A free power turbine turns at 19,500 rpm. If its load is lost, a trip unit must see the overspeed at once. Design the toothed or slotted target for its magnetic sensor. Positions run aft from the rear face of the shaft's ball bearing.

- It must turn with the turbine shaft itself, even if a coupling spline behind it fails.
- The shaft is threaded M35 x 1.5 here, behind a run-out groove that covers the first 1 mm. A slotted nut, 52 mm across and 9 mm wide, clamps the stack against the bearing's inner ring, which is 46.8 mm across. A small screw in the nut's rim locks it.
- The fixed outer ring lies level with the inner one and must not be touched. A fixed plate with a 62 mm bore covers the first 5 mm.
- A coupling sleeve, 42 mm across, starts at 13.5 mm.
- The sensor points inward at 46 mm; its tip stands at 30.5 mm radius.
- It must survive 120% speed, in oil mist.
- Number needed: 24 a year.

The sensor stands over the coupling, but the target has to hang on the shaft ahead of it. So I make a cup: a 2.5 mm flange under the shaft's nut, and a thin tube that reaches back over nut and coupling sleeve.

The sensor is magnetic, so the cup must be too. I turn it from 34CrNiMo6 and drill eight 10 mm windows at 46 mm. They give 8 × 19,500 / 60 = 2,600 pulses a second.

The tube is 59 mm outside and 54 mm inside. It clears the nut by 1 mm, the fixed plate by 1.5 mm and the sensor by 1 mm. At 120% speed its hoop stress is 7,850 × 69² = 37 MPa, and three to four times that at the edge of a hole, which is low for this steel.

Only a 44 mm land in front touches the bearing. The rest of the face lies 0.5 mm back, clear of the fixed outer ring.

A tube spanner turns the nut from behind, but a closed tube would hide the screw in its rim, and the nut couldn't be locked. So the tube has two opposite 8 mm holes, 7 mm from the bearing. They lie over the middle of the nut, and a key passes behind the fixed plate. The screw's place is marked on the nut's rear face. The nut is drawn up once, eased, and drawn up again with a hole turned to where the screw came to rest.

The bore alone doesn't centre the cup well. It sits on the crests of the thread, and can lie 0.15 mm off. The cup weighs 0.2 kg, so at 120% speed it would pull with 0.2 × 0.00015 × 2,450² = 180 N. So I have the tube trued to 0.02 mm run-out as the nut is finally drawn up. That leaves it 0.01 mm off, which pulls with 12 N, and the cup is then balanced with the shaft.

The part in OpenSCAD (millimetres):

```openscad
// Phonic wheel. Clamped on the power shaft, ahead of every spline; the overspeed pick-up counts its windows.

$fn = 192;
eps = 0.01;

THRUST_BALL = [35, 72, 17];
CARTRIDGE_END = 167;
PICK_UP_X = 213;
PHONIC_RS = [27, 29.5];
PHONIC_FLANGE = 2.5;
PHONIC_WINDOWS = 8;

PHONIC_LENGTH = PICK_UP_X + 8 - CARTRIDGE_END;
PHONIC_LEAD = 0.3;
// On the crests of the thread, which centre it poorly: the tube is trued to 0.02 run-out as the nut is drawn up.
PHONIC_SEAT = (THRUST_BALL[0] + 0.03) / 2;
WINDOW_D = 10;
WINDOW_DEPTH = 4;
// Through either of two holes a key reaches the locking screw in the nut's rim.
RING_NUT_WIDTH = 9;
KEY_HOLE_D = 8;
KEY_HOLE_X = PHONIC_FLANGE + RING_NUT_WIDTH / 2;

// Sections are lists of [x, radius].
PHONIC_OUTSIDE = [
    [0, 22],
    [0.5, 22],
    [0.5, PHONIC_RS[1]],
    [PHONIC_LENGTH, PHONIC_RS[1]]
];
// From the open end back to the flange
PHONIC_INSIDE = [
    [PHONIC_LENGTH, PHONIC_RS[0] + PHONIC_LEAD],
    [PHONIC_LENGTH - PHONIC_LEAD, PHONIC_RS[0]],
    [PHONIC_FLANGE, PHONIC_RS[0]],
    [PHONIC_FLANGE, PHONIC_SEAT + PHONIC_LEAD],
    [PHONIC_FLANGE - PHONIC_LEAD, PHONIC_SEAT],
    [PHONIC_LEAD, PHONIC_SEAT],
    [0, PHONIC_SEAT + PHONIC_LEAD]
];

// A place whose Z points away from the shaft.
module radial(x, r, clock) {
    rotate([clock, 0, 0]) translate([x, 0, r]) children();
}

// Revolves a section about X.
module turn(section) {
    rotate([0, 90, 0])
        rotate_extrude()
            polygon([for (p = section) [p[1], p[0]]]);
}

module wheel() {
    difference() {
        turn(concat(PHONIC_OUTSIDE, PHONIC_INSIDE));
        for (k = [0 : PHONIC_WINDOWS - 1])
            radial(PICK_UP_X - CARTRIDGE_END, PHONIC_RS[1], k * 360 / PHONIC_WINDOWS)
                translate([0, 0, -WINDOW_DEPTH])
                    cylinder(d = WINDOW_D, h = WINDOW_DEPTH + eps);
        for (clock = [0, 180])
            radial(KEY_HOLE_X, PHONIC_RS[1], clock)
                translate([0, 0, -WINDOW_DEPTH])
                    cylinder(d = KEY_HOLE_D, h = WINDOW_DEPTH + eps);
    }
}

wheel();
```
